Where a sliding tube leaves a boom of 120 mm square tube with 5 mm walls, the boom's mouth must be stiffened on all four faces, ideally with one part used four times, or 320 a year. Measured back from the mouth, each of the top and side faces has four M10 adjusting screws, at 15 and 49 mm and 21 mm to either side of the face's centre line, which must stay reachable; under the bottom face a roller block, 96 mm wide, is welded on between 5 and 80 mm and pulls down with up to 16 kN, which acts at its roller's axis, 23 mm in front of the mouth. An actuator 45 mm wide passes 9.5 mm above the middle of the top face and ends 22 mm behind the mouth; only its 28 mm rod goes on. On the left a cable tray starts 90 mm behind the mouth, and its cable chain runs on past the mouth, 9 mm off the side face.

Four flat plates welded round the tube do the work of a machined ring, and one laser-cut shape in S355 serves all of them. Each is 128 mm wide: the 120 mm face plus one plate thickness. So each plate laps the edge of the next, and the four close into a frame. The lapping edge ends flush with the next plate's face and leaves no corner for a fillet, so the lapped edge is ground to a 6 mm bevel and the seam is welded right through. The seam on the underside is then ground flush, since one of the roller's side plates, bolted to the block, comes up against the collar there.

The thickness is 8 mm, which leaves 1.5 mm under the actuator and 1 mm beside the chain. The length is 85 mm from the mouth, enough to carry the whole roller block and still 5 mm short of the tray.

The block is nearly as wide as the tube, so its pull goes almost straight to the side edges. But the roller stands in front of the mouth, so the pull also tips the block about its rear end. If the front 42 mm of the plate carry this, centred 21 mm behind the mouth, they take 16 × (23 + 80) / (80 - 21) = 28 kN, or 14 kN an edge. That is 14,000 / (42 × 8) = 42 MPa of shear. Over the 12 mm from the block to the tube's side, with the plate held at both, it is 14,000 × 12 / 2 / (42 × 8² / 6) = 188 MPa of bending, about half the yield strength of S355. The corner seams must be welded right through for this to hold.

Four 13 mm holes clear the M10 screws, so these thread only into the boom's wall and can be turned from outside, but not all with everything in place. On the left the chain is first lifted clear of the upper two. On top the booms are first run out, since drawn in their nose lies 77 mm above the plate. The rear two still lie under the actuator, which leaves no room for a screwdriver, so there the need is missed: they are set before the actuator goes on, and to reset them it must come off, with the boom level and unloaded. To meet the need, the screws must move out from 21 to 30 mm beside the centre line, in boom, pads and plates alike, which clears the actuator by 30 - 5 - 22.5 = 2.5 mm; the pads under them then grow from 64 to 80 mm in width. The bottom plate has the holes too, which keeps it the same part.

The part in build123d (millimetres):

```python
"""Mouth collar. One of four plates round the outer boom's mouth; each laps the edge of the next.

The origin lies on the tube's face, midway between the four holes and 32 behind the mouth; y points to the mouth, z outward.
"""

from build123d import *

OUTER = 120
OUTER_MOUTH = 1105
PAD_L = 56
PAD_INSET = 4
PAD_HOLES = (21, 17)
PAD_PEG = 10
MOUTH_COLLAR_L, MOUTH_COLLAR_T = 85, 8


def holes(d, *at):
    with Locations(*at):
        Circle(d / 2, mode=Mode.SUBTRACT)


PAD_PEGS = [(a * PAD_HOLES[0], b * PAD_HOLES[1]) for a in (1, -1) for b in (1, -1)]
OUTER_PAD_Y = OUTER_MOUTH - PAD_INSET - PAD_L / 2

with BuildPart() as part:
    with BuildSketch():
        with Locations((-OUTER / 2, OUTER_MOUTH - OUTER_PAD_Y)):
            Rectangle(OUTER + MOUTH_COLLAR_T, MOUTH_COLLAR_L, align=(Align.MIN, Align.MAX))
        holes(PAD_PEG + 3, *PAD_PEGS)
    extrude(amount=MOUTH_COLLAR_T)

result = part.part
```
